- One of two feet under a welded tower that carries a robot's upper body and camera head.
- Datum: the foot's middle. Two posts of 30 mm square tube stand on top, centred 110 mm ahead and behind; a plate closes their upper ends.
- Below lies a flat steel floor, 4.76 mm thick, to which the tower must bolt and unbolt. The floor has 9 mm holes 148 mm ahead and behind.
- The feet stand 250 mm apart.
- Worst load: someone pushes the head with 200 N, 1.11 m above the floor. That lifts one foot with about 890 N.
- Inside the body, out of the rain. 300 a year.

The lift goes from the posts to the bolts through the short ends of the plate, so those ends set the thickness. Each carries 445 N at 23 mm from the post's face. On a section 44 mm wide and 6.35 mm thick that is 445 × 23 / 296 mm³ = 35 MPa, which mild steel bears with ease.

One strip under both posts keeps them in line for welding and needs only two M8 bolts. It is 326 mm long, which leaves 15 mm beyond each bolt's centre. The width of 44 gives 7 mm beside each post for the weld bead.

An 8 mm hole lies under the middle of each post. With the top closed, the tube would otherwise be sealed while it is welded and baked. The outline and all holes are cut by laser in one pass.

The part in build123d (millimetres):

```python
"""Tower foot."""

from functools import cache
from build123d import *

LUG = 6.35
CLEAR = {3: 3.4, 4: 4.5, 5: 5.5, 6: 6.6, 8: 9, 10: 11, 12: 12.5}
TOWER_Y = 110
FOOT_BOLTS = 148
CUT = Mode.SUBTRACT


def flat_plate(size, thickness, corner, *holes):
    """A rectangular plate on z = 0; holes are (diameter, points)."""
    with BuildPart() as part:
        with BuildSketch():
            RectangleRounded(*size, corner)
            for d, points in holes:
                with Locations(points):
                    Circle(d / 2, mode=CUT)
        extrude(amount=thickness)
    return part.part


@cache
def make_tower_foot():
    return flat_plate((44, 2 * FOOT_BOLTS + 30), LUG, 6, (CLEAR[8], [(0, -FOOT_BOLTS), (0, FOOT_BOLTS)]), (8, [(0, -TOWER_Y), (0, TOWER_Y)]))


result = make_tower_foot()
```
